This part is the back and both sides of a lighting panelboard's wall cabinet, 508 x 1422 mm outside. It is hung indoors weeks before the electrical parts arrive; with its two end walls, about 2.3 kg, it must stay under 25 kg. We need 4,000 a year.

Datum: middle of the back, on the wall; y up, z outward.
- Six 8 mm wall screws, x = 0 and ±165, y = ±660, carry 3.7 kN, mostly cable pull.
- Four M8 studs, x = ±99, y = ±650, hold the interior, 265 x 1321 mm, which enters from the front.
- End walls: four No. 10 screws each, through the sides, 13 mm from the end, z = 35 and 111.
- Front: back at z = 146.6; eight 1/4 in screws in clip nuts 0.6 thick, x = ±241.5, y = ±268 and ±585.5.
- Earth bars: M5 at x = ±205, y = ±451 and ±609. Earth lug: M5 at x = 205, y = -451 and -413. Both need bare metal at z = 5, with nothing behind the wall plane.

One folded channel gives the back, two 146 mm sides and a 22 mm lip along each side for the front's screws. The lips leave 464 mm between them, so the 265 mm interior passes easily.

The sheet is 1.5 mm galvanised DX51D, punched on a turret press and bent on a brake, since 4,000 a year can do without dedicated dies. Indoors the zinc needs no paint, and bare zinc is what the earth bar and lug must sit on. The blank weighs 0.83 x 1.42 m x 1.5 mm x 7.85 = 14 kg.

Keyholes with a 17 mm entry and an 8.5 mm slot let the installer hang the box on screws already in the wall. If only three of the six bear, each sees 3,700 / 3 / (8 x 1.5) = 103 MPa.

Nine embosses raise the earth seats by 3.5 mm. Press-in nuts stand 2 mm behind the sheet there and so stay off the wall. Their holes are punched at 6.4 mm, +0.08/-0: an M5 nut's shank measures up to 6.38 mm, which is 0.03 mm more than the 6.35 mm hole for a 10-32 nut, and may not enter that. Holes of 9.5 mm in the lips give the front's screws 1.6 mm of play each way.

CAD program (build123d, mm):

```python
"""Box body."""

import math
from build123d import *

SIDES = (-1, 1)
UP = (Align.CENTER, Align.CENTER, Align.MIN)
NO10_CLEAR = 5.8
BOX_W, BOX_L, BOX_D = 508, 1422, 146
BOX_T, BOX_LIP = 1.5, 22
KEYHOLE_X, KEYHOLE_Y, KEYHOLE_D, KEYHOLE_SLOT = 165, 660, 17, 8.5  # for 8 mm wall screws
END_SCREW_IN = 13
END_SCREW_Z = (35, 111)
GROUND_X, GROUND_Y, EMBOSS_D, EMBOSS_H = 205, 530, 18, 3.5  # each corner has seats for a ground bar
CLINCH_HOLE = 6.4  # +0.08/-0, for an M5 self-clinching nut's shank of up to 6.38
TRIM_HOLE_X, TRIM_HOLE_Y, TRIM_HOLE_D = 241.5, (-585.5, -268, 268, 585.5), 9.5
WAY_PITCH = 7.9
GROUND_FIX_WAY = 10
GROUND_FIX = GROUND_FIX_WAY * WAY_PITCH
GROUND_LUG_Y, GROUND_LUG_FIX = GROUND_FIX - GROUND_Y, (0, 38)  # two screws keep the lug from turning


def formed(start, heading, moves, t):
    """Section of bent sheet along its middle line. A move is a straight length, or (degrees to the left, inside radius)."""
    at, way = Vector(*start), Vector(1, 0).rotate(Axis.Z, heading)
    with BuildSketch() as section:
        with BuildLine():
            left = way.rotate(Axis.Z, 90)
            Line(at - left * t / 2, at + left * t / 2)
            for move in moves:
                skins = [at + left * s * t / 2 for s in SIDES]
                if isinstance(move, tuple):
                    angle, radius = move
                    centre = at + left * math.copysign(radius + t / 2, angle)
                    for p in skins:
                        ThreePointArc(*[centre + (p - centre).rotate(Axis.Z, angle * f) for f in (0, 0.5, 1)])
                    at = centre + (at - centre).rotate(Axis.Z, angle)
                    way, left = way.rotate(Axis.Z, angle), left.rotate(Axis.Z, angle)
                else:
                    for p in skins:
                        Line(p, p + way * move)
                    at += way * move
            Line(at - left * t / 2, at + left * t / 2)
        make_face()
    return section.sketch


def fold_moves(corners, t, radius):
    """Start, heading and moves of a middle line through sharp corners, each bent at one inside radius."""
    legs = list(zip(corners, corners[1:]))
    headings = [math.degrees(math.atan2(b[1] - a[1], b[0] - a[0])) for a, b in legs]
    turns = [(b - a + 180) % 360 - 180 for a, b in zip(headings, headings[1:])]
    setbacks = [0, *((radius + t / 2) * math.tan(math.radians(abs(a) / 2)) for a in turns), 0]
    moves = []
    for i, leg in enumerate(legs):
        moves.append(math.dist(*leg) - setbacks[i] - setbacks[i + 1])
        if i < len(turns):
            moves.append((turns[i], radius))
    return corners[0], headings[0], moves


def folded(corners, t, radius=None):
    """Section of sheet folded through corners of its middle line; the inside radius is one thickness unless given."""
    return formed(*fold_moves(corners, t, radius or t), t)


def along_y(section, y0, y1, mode=Mode.ADD):
    """Extrudes a section drawn in x and z."""
    extrude(Plane.XZ.offset(-y0) * section, y1 - y0, dir=(0, 1, 0), mode=mode)


def span(size, middle=0):
    return middle - size / 2, middle + size / 2


def quad(x, y, middle=0):
    """Four points about (0, middle)."""
    return [(sx * x, middle + sy * y) for sy in SIDES for sx in SIDES]


def holes(points, d, zs, plane=Plane.XY, mode=Mode.SUBTRACT):
    """Round holes at points of a plane, between two heights above it."""
    with Locations(*[plane.location * Pos(*p, sum(zs) / 2) for p in points]):
        Cylinder(d / 2, abs(zs[1] - zs[0]), mode=mode)


TRIM_HOLES = [(s * TRIM_HOLE_X, y) for s in SIDES for y in TRIM_HOLE_Y]
END_SCREWS = [(s * BOX_W / 2, e * (BOX_L / 2 - END_SCREW_IN), z) for s in SIDES for e in SIDES for z in END_SCREW_Z]
KEYHOLES = [(x, s * KEYHOLE_Y) for s in SIDES for x in (-KEYHOLE_X, 0, KEYHOLE_X)]
GROUND_SEATS = [(x, y + s * GROUND_FIX) for x, y in quad(GROUND_X, GROUND_Y) for s in SIDES] + [(GROUND_X, GROUND_LUG_Y + GROUND_LUG_FIX[1])]
BOX_HALF = [((BOX_W - BOX_T) / 2, BOX_T / 2), ((BOX_W - BOX_T) / 2, BOX_D - BOX_T / 2), (BOX_W / 2 - BOX_LIP, BOX_D - BOX_T / 2)]
BOX_FOLD = [(-x, z) for x, z in reversed(BOX_HALF)] + BOX_HALF

with BuildPart() as body:
    along_y(folded(BOX_FOLD, BOX_T), *span(BOX_L))
    holes(TRIM_HOLES, TRIM_HOLE_D, (BOX_D - BOX_T, BOX_D))
    holes([(y, z) for x, y, z in END_SCREWS if x > 0], NO10_CLEAR, span(BOX_W), Plane.YZ)
    with BuildSketch():  # keyholes, slot upward
        with Locations(*KEYHOLES):
            with Locations((0, -KEYHOLE_D)):
                Circle(KEYHOLE_D / 2)
            with Locations((0, -KEYHOLE_D / 2)):
                SlotCenterToCenter(KEYHOLE_D, KEYHOLE_SLOT, rotation=90)
    extrude(amount=BOX_T, mode=Mode.SUBTRACT)
    for z, mode in ((BOX_T, Mode.ADD), (0, Mode.SUBTRACT)):  # embossed ground seats
        with Locations(*[(x, y, z) for x, y in GROUND_SEATS]):
            Cone(EMBOSS_D / 2 + EMBOSS_H, EMBOSS_D / 2, EMBOSS_H, align=UP, mode=mode)
    holes(GROUND_SEATS, CLINCH_HOLE, (0, EMBOSS_H + BOX_T))

result = body.part
```
